Two of these face each other in the nose of a screw-driving robot. Together they catch a blown M3 screw (6 to 10 mm long, head 5.6 mm), hold it upright, and let it through when it is pushed.

Datum: the screw's axis at the tips; x outward, z up. The other jaw is the mirror image about x 0.
- The body has a slot 9.2 mm wide with its floor at x 5, from z 12 to 42, and a 6.2 mm bore on the axis that ends at z 12.
- Pivot: a 2.5 mm pin across the slot at x 8.2, z 26.
- Spring: 4 mm thick, 6.2 long when fitted, from x 4 outward at z 37.5, pushing with 5 N.
- A 6 mm sleeve follows the screw down and must pass between the tips.

The screw should need 4 to 6 N to go through. The work lies 2.5 mm below the tips. 40 a year, and each meets every screw that its robot drives.

Holding and letting go both come from one wedge. Above z 7 each jaw has half of a 6.2 mm channel; below, the channel leans in at 35 degrees until only a 3.2 mm throat is left for the thread. The head hangs in that wedge.

The spring's 5 N acts 11.5 mm above the pivot. The head pushes outward about 20 mm below it and downward 5.4 mm inside it, and both open the jaw, so each jaw presses with 5 x 11.5 / (20 + 5.4 x tan 35°) = 2.4 N. Pushing through takes 2 x 2.4 x tan 35° = 3.4 N, and a friction of 0.1 to 0.2 brings it to 4.0 to 4.7 N, at the low end of the 4 to 6.

Opening must let the sleeve by. Above z 34 the jaw's inner side is cut back to x 7.5, 2.5 mm from the slot's floor, which allows 9.5 degrees. The tip then stands 4.4 mm from the axis, and the sleeve needs 3. It dips 1 mm, less than the 2.5 there is.

A mouth on top, milled with an 8 mm ball, leads the screw's point in. I mill the jaw 9 mm thick from stainless 420 and harden it, since every screw slides over the wedge.

The model, in OpenSCAD:

```openscad
// Jaw. The two channels close in to a wedge, where the screw hangs by its head until sleeve and bit push it through with 4 to 6 N.

$fn = 96;

NOSE_Z = [12, 42];
NOSE_BORE = 6.2;
JAW_T = 9;
JAW_PIN = [2.5, 24];
JAW_PIVOT = [8.2, 26];
JAW_SEAT_Z = 7;
JAW_WEDGE = 35;
JAW_THROAT = 3.2;
JAW_TOP = 11;
JAW_MOUTH = [8, 1.2];  // the mouth: a ball's diameter, and its centre over the top
JAW_OUTLINE = [[0, 0], [3, 0], [11, 20], [11, 41], [7.5, 41], [7.5, 34], [5.6, 29], [5.6, JAW_TOP], [0, JAW_TOP]];
JAW_SPRING = [4, 0.5, 6.2];
JAW_SPRING_AT = [4, 37.5];
eps = 0.01;

module outline() {
    offset(r = -2.2) offset(delta = 2.2) polygon(JAW_OUTLINE);
}

module jaw() {
    difference() {
        rotate([90, 0, 0]) linear_extrude(JAW_T, center = true) outline();

        translate([0, 0, JAW_SEAT_Z]) {
            cylinder(d = NOSE_BORE, h = NOSE_Z[0]);
            sphere(d = NOSE_BORE);
            rotate([0, JAW_WEDGE, 0]) translate([0, 0, -JAW_SEAT_Z])
                cylinder(d = NOSE_BORE, h = JAW_SEAT_Z);
        }
        translate([0, 0, -eps]) cylinder(d = JAW_THROAT, h = JAW_SEAT_Z + eps);

        // lead-in for the screw's tip
        translate([0, 0, JAW_TOP + JAW_MOUTH[1]]) sphere(d = JAW_MOUTH[0]);

        translate([JAW_PIVOT[0], 0, JAW_PIVOT[1]]) rotate([90, 0, 0])
            cylinder(d = JAW_PIN[0] + 0.1, h = JAW_T + 2 * eps, center = true);
        translate([JAW_SPRING_AT[0], 0, JAW_SPRING_AT[1]]) rotate([0, 90, 0])
            cylinder(d = JAW_SPRING[0] + 0.4, h = JAW_SPRING[2]);
    }
}

jaw();
```
